- Two of these per slide, left and right, carry a moving table on balls: 6,000 a year.
- Datum: the ball line, and the rail's front end.
- Nine 4 mm balls, 5 mm apart, run in a cage 48.4 mm long that shifts 5 mm along the rail. It must stay between the rail's ends, with about 2 mm to spare for creep.
- The opposite rail's face lies 0.8 mm beyond the ball line; the gap between the faces is 1.6 mm.
- The table backs the rail with a wall 7.5 mm from the ball line and a roof 4 mm above it.
- The rail moves over the body's floor, which lies 4.5 mm below the ball line.
- M2.5 screws come down through the roof, 5 mm outboard of the ball line, at 6, 25 and 46.5 mm.
- A small plate closes each end, on an M2 screw level with the ball line and 5 mm outboard.
- End ball: up to 620 N on one contact, estimated. Greased.

The track must be hard, yet the rail also needs M2.5 and M2 threads. So it is milled and tapped soft in 100Cr6, induction hardened along the track only, and then ground. The threads stay soft, and so does the core, which sets the static limit: an estimated 980 N per contact against 620 N.

The neighbours give the section: 7.5 - 0.8 = 6.7 mm wide and twice 4 mm high. With the track at half height and the M2.5 threads cut right through, the rail can be turned over, and one part serves both sides.

Length is cage plus travel plus creep: 48.4 + 5 + 2.1 = 55.5 mm. The track is a pointed arch of 2.1 mm radius with 45° contacts and a relief at its root. Between root and M2.5 thread 1.45 mm of steel remains. The rear end flares so that the balls enter without catching.

The part in build123d (millimetres):

```python
"""Outer rail. x = 0 is the face with the track, 0.8 outboard of the ball line; y = 0 is the front end, and z = 0 is half height, level with the ball line.
With the track at half height, one rail serves both sides."""

import math
from build123d import *

LEAD = 0.3  # chamfer at the mouth of a hole
PITCH = {2: 0.4, 2.5: 0.45, 3: 0.5, 4: 0.7, 5: 0.8, 6: 1}  # ISO 261 coarse threads
CORE_PAST = 2  # pitches of core hole past a blind thread
WAY_W = 28  # both walls back an outer rail
WAY_Z = 30.5
RAIL_SCREW = 2.5
RAIL_SCREW_X = 11.5
RAIL_SCREW_Y = (26, 45, 66.5)
BALL_D = 4  # ISO 3290 grade G16, in its gauges from -0.010 to +0.010, 0.002 apart
BALL_X = 6.5
BALL_Z = 26.5
RAIL_GAP = 1.6
TRACK_R = 2.1  # pointed arches; the end ball presses them with 3300 MPa of the 4200 allowed when the rated load strikes a stop at 10 bar
TRACK_ANGLE = 45  # of contact
TRACK_RELIEF_D = 1.5  # run-out for the grinding wheel at the root of each track
TRACK_DEPTH = 2.3  # from the ball line to that root
TRACK_LEAD = 0.5  # the rear ends flare, where the cages go in
TRACK_LEAD_L = 1.5
OUTER_RAIL_X = BALL_X + RAIL_GAP / 2
OUTER_RAIL_W = WAY_W / 2 - OUTER_RAIL_X
OUTER_RAIL_H = 2 * (WAY_Z - BALL_Z)
OUTER_RAIL_L = 55.5
OUTER_RAIL_Y = 20  # from the slide's front, like RAIL_SCREW_Y; a cage that has crept to the front plate keeps its first ball on the opposite rail, however the stroke is set
CAGE_SCREW = 2
CAGE_THREAD_DEPTH = 2.8
SIDES = (-1, 1)
UP = (0, 0, 1)
FRONT = (0, -1, 0)
REAR = (0, 1, 0)
UNDER_TOP = (Align.CENTER, Align.CENTER, Align.MAX)


def facing(way, points):
    """Places for holes in a face that looks that way."""
    return Locations(*[Plane(p, z_dir=way).location for p in points])


def across(y):
    """The plane across the slide at y, seen from the front."""
    return Plane.XZ.offset(-y)


def core_d(thread):
    return round(thread - PITCH[thread], 2)


def core_depth(thread, depth):
    return round(depth + CORE_PAST * PITCH[thread], 1)


def hole(d, depth, lead=LEAD, angle=45):
    """A hole with a chamfered mouth, at the current places."""
    Cylinder(d / 2, depth, align=UNDER_TOP, mode=Mode.SUBTRACT)
    if lead:
        Cone(d / 2, d / 2 + lead, lead / math.tan(math.radians(angle)), align=UNDER_TOP, mode=Mode.SUBTRACT)


def blind_thread(thread, depth, lead=LEAD):
    hole(thread, depth, lead)
    hole(core_d(thread), core_depth(thread, depth), 0)


def flank_centres(x, z, way):
    """Centres of the lower and the upper flank of a track: each lies beyond the ball line at x, z, as seen from its point of contact."""
    beyond, angle = TRACK_R - BALL_D / 2, math.radians(TRACK_ANGLE)
    return [(x - way * beyond * math.cos(angle), z - side * beyond * math.sin(angle)) for side in SIDES]


def track_section(x, z, way):
    """A ball track that opens toward the ball line at x, z; way is the side on which its root lies."""
    half = TRACK_RELIEF_D / 2
    with BuildSketch(across(0)) as track:
        for centre, mode in zip(flank_centres(x, z, way), (Mode.ADD, Mode.INTERSECT)):
            with Locations(centre):
                Circle(TRACK_R, mode=mode)
        with Locations((x + way * (TRACK_DEPTH - half), z)):
            Circle(half)
    return track.sketch


def track_mouth():
    """The flare at the end of a track, at the current places."""
    Cone(BALL_D / 2, BALL_D / 2 + TRACK_LEAD, TRACK_LEAD_L, align=UNDER_TOP, mode=Mode.SUBTRACT)


screw_x = RAIL_SCREW_X - OUTER_RAIL_X
with BuildPart() as rail:
    Box(OUTER_RAIL_W, OUTER_RAIL_L, OUTER_RAIL_H, align=(Align.MIN, Align.MIN, Align.CENTER))
    extrude(track_section(-RAIL_GAP / 2, 0, 1), OUTER_RAIL_L, dir=REAR, mode=Mode.SUBTRACT)
    with facing(REAR, [(-RAIL_GAP / 2, OUTER_RAIL_L, 0)]):
        track_mouth()
    with facing(UP, [(screw_x, y - OUTER_RAIL_Y, OUTER_RAIL_H / 2) for y in RAIL_SCREW_Y]):
        hole(RAIL_SCREW, OUTER_RAIL_H, 0)
    for way, y in ((FRONT, 0), (REAR, OUTER_RAIL_L)):
        with facing(way, [(screw_x, y, 0)]):
            blind_thread(CAGE_SCREW, CAGE_THREAD_DEPTH, 0)

result = rail.part
```
